A robot's body has a slot all round, through which two laser scanners look out. This part is the slot's floor: it closes the lower shell and carries the narrower wall that rises from it, 580 × 690 mm outside with 55 mm corners, and about 13 kg of upper body. All positions are from the robot's centre, x across and y towards the rear.

The shell is 712 × 869 mm inside, with 78.5 mm corners. It has M4 threads at x ±342.5, y 0, ±182 and ±344, and at y ±421, x ±90 and ±267. The scanners rise through at (300, −361) and (−300, 361), each 60 mm square and turned by 45°. A camera 110 mm wide and 28 mm deep stands at (0, −338), with threads at (±40, −333). The lift works inside the wall and needs 570 × 675 mm free there, except at the camera. 200 a year.

Everything here happens in one plane, so a flat 1.5 mm sheet is enough: DC01, laser cut, with its edges brushed before it is welded to the wall.

The outline leaves a 0.5 mm seam to the shell. The opening in the middle is 572 × 682 mm. Its edge stands 2.5 mm inside the wall's inner face, which gives the weld a lip to lie on. At the front a tongue 120 mm wide reaches into the opening and carries the camera.

The scanners' cut-outs are 65 mm square, 2.5 mm clear all round, so a scanner can be levelled without touching the sheet. About 10.5 mm of sheet is left between their corners and the outline. Eighteen 4.5 mm holes along the rim take the screws that hold it to the shell.

The part in CadQuery (millimetres):

```python
"""Ledge."""

import cadquery as cq

SIDES = (-1, 1)
CLEAR = {3: 3.4, 4: 4.5, 5: 5.5, 6: 6.6, 8: 9, 10: 11}
SHELL_W, SHELL_L, SHELL_R, SKIN = 715, 872, 80, 1.5
SIDE_X, END_Y = SHELL_W / 2, SHELL_L / 2
WAIST_W, WAIST_L, WAIST_R = 580, 690, 55
SEAM = 0.5  # gap between the ledge and the shell, all round
DEBURR = 0.3
RIM_INSET, SIDE_SCREWS, END_SCREWS = 15, (-344, -182, 0, 182, 344), (-267, -90, 90, 267)
RIM_SCREWS = [(s * (SIDE_X - RIM_INSET), y) for s in SIDES for y in SIDE_SCREWS] + [(x, s * (END_Y - RIM_INSET)) for s in SIDES for x in END_SCREWS]
SCANNER_X = 300
SCANNER_Y = 361
SCANNER_BODY = 60
CAMERA_SIZE, CAMERA_PROUD, CAMERA_SCREW_X = (110, 28, 40), 7, 40
CAMERA_Y = -WAIST_L / 2 - CAMERA_PROUD + CAMERA_SIZE[1] / 2
CAMERA_SCREWS = [(s * CAMERA_SCREW_X, CAMERA_Y + 5) for s in SIDES]


def rounded_rectangle(w, l, r):
    return cq.Workplane("XY").rect(w, l).extrude(SKIN).edges("|Z").fillet(r)


def lid_outline(gap):
    inset = SKIN + gap
    return rounded_rectangle(SHELL_W - 2 * inset, SHELL_L - 2 * inset, SHELL_R - inset)


def waist_opening(tongues):
    """The way through the waist, less the tongues (x, y, w, l) that reach into it."""
    lip = 4
    opening = rounded_rectangle(WAIST_W - 2 * lip, WAIST_L - 2 * lip, WAIST_R - lip)
    for x, y, w, l in tongues:
        opening = opening.cut(rounded_rectangle(w, l, 6).translate((x, y, 0)))
    return opening


plate = lid_outline(SEAM).cut(waist_opening([(0, CAMERA_Y, CAMERA_SIZE[0] + 10, CAMERA_SIZE[1] + 4)]))

window = rounded_rectangle(SCANNER_BODY + 5, SCANNER_BODY + 5, 3).rotate((0, 0, 0), (0, 0, 1), 45)
for s in SIDES:
    plate = plate.cut(window.translate((s * SCANNER_X, -s * SCANNER_Y, 0)))

result = (
    plate.faces("|Z").edges().chamfer(DEBURR)
    .faces(">Z").workplane(origin=(0, 0, 0))
    .pushPoints(RIM_SCREWS + CAMERA_SCREWS)
    .hole(CLEAR[4])
)
```
